- Job: the bearing in which a small robot car's steering fork turns, 45° each way, dry and indoors.
- Datum: the fork axis; dimensions run fore and aft and across from it.
- The stem's spigot passes through to the fork: 11 mm round, with a flat, printed plastic.
- The stem's shoulder (15 round, 12.4 over its flats) lies above and the fork's rim (15.4 across) below. The gap between them is 2.15.
- Two neck plates stand parallel to the axis, 2 thick, held 16 apart by spacers and screws. Each has a slot from 11.1 ahead of the axis to 9.6 behind it, 2.2 high.
- Worst case, a wall hit: 62 N across the axis and 4,500 N mm of bending.
- Quantity: 400 a year.

A gap of 2.15 between shoulder and rim suits 2 mm sheet with 0.15 of end play. I choose 6061-T6, laser-cut and anodised, as a hard face for the plastic to turn on.

The hole is 11.25, so the spigot has 0.25 of side play. Tabs 20.5 long fill the neck plates' slots with 0.2 to spare. Tabs alone would leave the plate loose, so its shoulders run 2.5 past them at each end and are exactly 16 wide, as the spacers are long. The neck's screws then clamp the plate between its two neighbours.

Beside the hole 2.4 mm of metal remains between the neck plates, and 4.4 mm with the tab.

The part in CadQuery (millimetres):

```python
"""Pivot plate. As wide at its shoulders as the standoffs are long, so that the neck's screws clamp it."""

import cadquery as cq

PLATE = 2
POST = 16
PIVOT_TAB = (-11, 9.5)
PIVOT_END = 2.5
SPIGOT_D = 11
SIDE_PLAY = 0.25
NECK_HALF = POST / 2


def rounded(x0, x1, half):
    """A plate from x0 to x1, symmetric about y = 0, with rounded corners."""
    return (
        cq.Workplane("XY", origin=((x0 + x1) / 2, 0, 0))
        .rect(x1 - x0, 2 * half)
        .extrude(PLATE)
        .edges("|Z")
        .fillet(1)
    )


def tabbed(tab, end, inner, half):
    """A plate that lies between the neck plates, with a tab through each."""
    return rounded(tab[0] - end, tab[1] + end, inner).union(rounded(tab[0], tab[1], half))


spigot_hole = cq.Workplane("XY").circle((SPIGOT_D + SIDE_PLAY) / 2).extrude(PLATE)

result = tabbed(PIVOT_TAB, PIVOT_END, NECK_HALF, NECK_HALF + PLATE).cut(spigot_hole)
```
